- Encloses the cable entry at the rear of a welding robot's base, against dust, spatter and boots. 300 a year.
- Datum: a point on the base's upright rear face, x across, y up.
- Base: cable opening 136 × 108 mm, centred at (0, −4). M6 threads at (±80, ±65). An M4 earth thread at (80, 0).
- Four hexagon posts, 100 mm long with M6 studs, stand on the inside of the box and screw into the base. They carry the rear panel, 250 × 160 mm, and take all pull from the connectors.
- A foam strip on the panel's edge, 6 mm wide and 3 mm thick, has to be squeezed to 2 mm.
- Fittings reach 91 mm forward from the panel.
- The floor lies 86 mm below the datum, and turning parts pass 98 mm above it.

The posts carry the load, so the box only has to keep dirt out and survive a kick. I make it a pan of 2 mm DC01, laser-cut and folded with 2 mm inside radii. It needs no press tool.

Outside it measures 250 × 160 mm, so its rim lands on the panel's foam. That leaves 6 mm to the floor and 18 mm to the turning parts.

The depth follows from the posts. The panel stands 2 + 100 = 102 mm from the base, and the foam takes 2 mm, so the walls end at 100 mm. The panel's fittings stop 9 mm short of the pan's floor.

The floor repeats the base's opening and has four 6.6 mm holes, so the posts clamp it to the casting. The corner slits are welded shut before powder coating. The M4 earth screw passes its 4.5 mm hole at (80, 0) with play, so the contact is made by the 9 mm ring lug under its head: on the inside, a spot 12 mm across round the hole is masked and stays bare.

The part in build123d (millimetres):

```python
"""Connector box."""

import math
from typing import NamedTuple
from build123d import *

SHOULDER_X, SHOULDER_Z = 155, 450
ARM_LENGTH = 585
ARM_PITCH = 123
FORE_PITCH = 40
FLOOR = Location()
SHOULDER = Pos(SHOULDER_X, 0, SHOULDER_Z) * Rot(90, 0, 0)
ARM = SHOULDER * Rot(0, 0, ARM_PITCH)
ARM_TOP = ARM * Pos(ARM_LENGTH, 0)
ELBOW = ARM_TOP * Rot(0, 0, FORE_PITCH - ARM_PITCH)
NEAR = Rot(90, 0, 0)
FLIP = Rot(180, 0, 0)


def up(z):
    return Pos(0, 0, z)


def corners(w, h):
    return [(-w / 2, -h / 2), (w / 2, -h / 2), (w / 2, h / 2), (-w / 2, h / 2)]


CENTRE = [(0, 0)]
LEAD_IN = 0.5
FOAM_GAP = 2
TUNNEL_END = -213
BOX_WIDTH, BOX_DEPTH, BOX_Z, BOX_SHEET, PANEL_SHEET = 250, 102, (6, 166), 2, 4
BOX_WINDOW = (136, 108)
JUNCTION_FLOOR = 76


def shifted(points, inset):
    """A counter-clockwise polygon (x, y, corner radius), moved inward."""
    out = []
    for a, b, c in zip(points[-1:] + points[:-1], points, points[1:] + points[:1]):
        u, v = (Vector(*b[:2]) - Vector(*a[:2])).normalized(), (Vector(*c[:2]) - Vector(*b[:2])).normalized()
        p = Vector(*b[:2]) + Vector(-u.Y - v.Y, u.X + v.X) * (inset / (1 + u.dot(v)))
        r = b[2] if len(b) > 2 else 0
        out.append((p.X, p.Y, r and max(r - math.copysign(1, u.cross(v).Z) * inset, 1)))
    return out


def outline(points, inset=0):
    """A face from a polygon (x, y, corner radius)."""
    points, stops = shifted(list(points), inset), []
    for a, b, c in zip(points[-1:] + points[:-1], points, points[1:] + points[:1]):
        p = Vector(*b[:2])
        u, v = (Vector(*a[:2]) - p).normalized(), (Vector(*c[:2]) - p).normalized()
        half = math.radians(u.get_angle(v)) / 2
        leg = b[2] / math.tan(half)
        stops.append((p + u * leg, b[2] and p + (u + v).normalized() * (b[2] / math.sin(half) - b[2]), p + v * leg))
    edges = []
    for (start, middle, end), after in zip(stops, stops[1:] + stops[:1]):
        if middle != 0:
            edges.append(Edge.make_three_point_arc(start, middle, end))
        if (after[0] - end).length > 1e-6:
            edges.append(Edge.make_line(end, after[0]))
    return Face(Wire(edges))


def oblong(w, h, r=0, at=(0, 0)):
    return [(at[0] + x, at[1] + y, r) for x, y in corners(w, h)]


def span(x0, x1, y0, y1, r=0):
    return oblong(x1 - x0, y1 - y0, r, ((x0 + x1) / 2, (y0 + y1) / 2))


def prism(points, z0, z1, on=FLOOR, mode=Mode.ADD, inset=0):
    extrude(on * up(z0) * outline(points, inset), amount=z1 - z0, dir=Plane(on).z_dir, mode=mode)


def steps(z, *lands):
    """A stepped contour (radius, z) from z on; each land is (diameter, to z) or a taper (diameter, to z, end diameter)."""
    points = []
    for d, end, *taper in lands:
        points += [(d / 2, z), ((taper[0] if taper else d) / 2, end)]
        z = end
    return [p for k, p in enumerate(points) if k == 0 or p != points[k - 1]]


class Turned(NamedTuple):
    outside: list
    inside: list = ()
    edge: float = LEAD_IN

    def contour(self, inner=False):
        """The outside or the bore, with its square outer corners chamfered."""
        points, way, out = list(self.inside if inner else self.outside), -1 if inner else 1, []
        ends = [(points[0][0] - 9 * way, points[0][1]), *points, (points[-1][0] - 9 * way, points[-1][1])]
        for a, (r, z), b in zip(ends, points, ends[2:]):
            if a[1] == z and b[0] == r and way * (r - a[0]) > self.edge:
                out += [(r - way * self.edge, z), (r, z + self.edge)]
            elif b[1] == z and a[0] == r and way * (r - b[0]) > self.edge:
                out += [(r, z - self.edge), (r - way * self.edge, z)]
            else:
                out.append((r, z))
        return out

    def section(self):
        outside = self.contour()
        return outside + (self.contour(True)[::-1] if self.inside else [(0, outside[-1][1]), (0, outside[0][1])])


def strip(points, t, r):
    """The section of bent sheet: it lies left of the line through the points, with inside radius r."""
    right, left = [], []
    for k, p in enumerate(points):
        ways = [(Vector(*b) - Vector(*a)).normalized() for a, b in zip(points[max(k - 1, 0):k + 1], points[max(k, 1):k + 2])]
        u, v = ways[0], ways[-1]
        q, turn = Vector(*p) + Vector(-u.Y - v.Y, u.X + v.X) * (t / (1 + u.dot(v))), u.cross(v).Z
        right.append((*p, 0 if abs(turn) < 1e-9 else r + t * (turn > 0)))
        left.append((q.X, q.Y, 0 if abs(turn) < 1e-9 else r + t * (turn < 0)))
    return right + left[::-1]


METRIC = {3: (0.5, 3.4, 5.5, 2.5, 6.5), 4: (0.7, 4.5, 7, 3, 8), 5: (0.8, 5.5, 8.5, 4, 10), 6: (1, 6.6, 10, 5, 11), 8: (1.25, 9, 13, 6, 15), 10: (1.5, 11, 16, 8, 18), 12: (1.75, 13.5, 18, 10, 20), 16: (2, 17.5, 24, 14, 26)}
WASHERS = {4: (4.3, 9, 0.8), 8: (8.4, 15, 1.6), 10: (10.5, 18, 1.6)}  # bore, outside, thickness


class Bolts(NamedTuple):
    """A group of cap screws. on: the joint face, with z toward the heads; grip: what lies between it and the heads."""
    on: Location
    at: list
    m: int
    length: int
    grip: float
    through: float = 0  # the tapped wall's thickness, where the thread runs right through
    washer: bool = False

    def seen_from(self, place):
        return self._replace(on=place.inverse() * self.on)

    @property
    def head(self):
        return self.grip + (WASHERS[self.m][2] if self.washer else 0)

    @property
    def counterbore(self):
        return WASHERS[self.m][1] + 1 if self.washer else METRIC[self.m][4]

    @property
    def thread(self):
        return self.through or self.length - self.head + max(1.5, math.ceil(3 * METRIC[self.m][0]) / 2)

    @property
    def drilled(self):
        return self.through or self.thread + 2 * METRIC[self.m][0]

    def places(self):
        return [self.on * Pos(x, y, self.head) for x, y in self.at]


class Pins(NamedTuple):
    """Dowel pins, ISO 2338 m6. on: the joint face, with z toward the piece that slips onto them; depth: how far they are pressed into the other.
    A diamond pin stands beside a pilot, relieved toward it and away from it: it clocks the piece, and leaves the centring to the pilot."""
    on: Location
    at: list
    d: int
    length: int
    depth: float
    diamond: bool = False

    def seen_from(self, place):
        return self._replace(on=place.inverse() * self.on)

    @property
    def name(self):
        return f"{'Diamond pin' if self.diamond else 'Dowel'} {self.d}x{self.length}"

    def places(self):
        return [self.on * Pos(x, y, -self.depth) * Rot(0, 0, math.degrees(math.atan2(y, x)) * self.diamond) for x, y in self.at]


def holes(groups, place, contour):
    """Cuts the contour of each group of screws at each of its points."""
    cutters = []
    for b in [groups] if isinstance(groups, (Bolts, Pins)) else groups:
        cutter = Solid.revolve(NEAR * outline(Turned(contour(b), edge=math.inf).section()), 360, Axis.Z)
        cutters += [b.seen_from(place).on * Pos(*p) * cutter for p in b.at]
    if cutters:
        add(cutters, mode=Mode.SUBTRACT)


def clear(groups, place=FLOOR, sunk=0):
    holes(groups, place, lambda b: steps(-0.5, (METRIC[b.m][1], b.grip), (b.counterbore, b.grip + sunk)) if sunk else steps(-0.5, (METRIC[b.m][1], b.grip + 0.5)))


BOX = Pos(TUNNEL_END, 0, sum(BOX_Z) / 2) * Rot(90, -90, 0)  # x across, y up, z to the rear
PANEL = BOX * up(BOX_DEPTH)
EARTH_LUGS, LUG_SHEET = [PANEL * Pos(10, -68) * FLIP, BOX * Pos(80, 0, BOX_SHEET) * Rot(0, 0, 90), ELBOW * Pos(180, 140, JUNCTION_FLOOR) * Rot(0, 0, 90)], 2
BOX_POSTS = Bolts(BOX, corners(160, 130), 6, 12, BOX_SHEET)
EARTH_SCREWS = [Bolts(EARTH_LUGS[0], CENTRE, 4, 6, LUG_SHEET, PANEL_SHEET), Bolts(EARTH_LUGS[1] * up(-BOX_SHEET), CENTRE, 4, 10, BOX_SHEET + LUG_SHEET), Bolts(EARTH_LUGS[2], CENTRE, 4, 8, LUG_SHEET)]

# The corner slits are welded shut before coating, and drawn as folded
w, h, t, rim = BOX_WIDTH / 2, (BOX_Z[1] - BOX_Z[0]) / 2, BOX_SHEET, BOX_DEPTH - FOAM_GAP
with BuildPart() as part:
    for half, other, on in ((w, h, NEAR), (h, w, Rot(0, 0, 90) * NEAR)):
        prism(strip([(-half, rim), (-half, 0), (half, 0), (half, rim)], t, t), -other + 2.5 * t, other - 2.5 * t, on)
        for way in (1, -1):
            prism(span(way * (half - t), way * half, 3 * t, rim), -other + t + 0.3, other - t - 0.3, on)
    prism(oblong(*BOX_WINDOW, 10, (0, -4)), 0, t, mode=Mode.SUBTRACT)
    clear([BOX_POSTS, EARTH_SCREWS[1]], BOX)

result = part.part
```
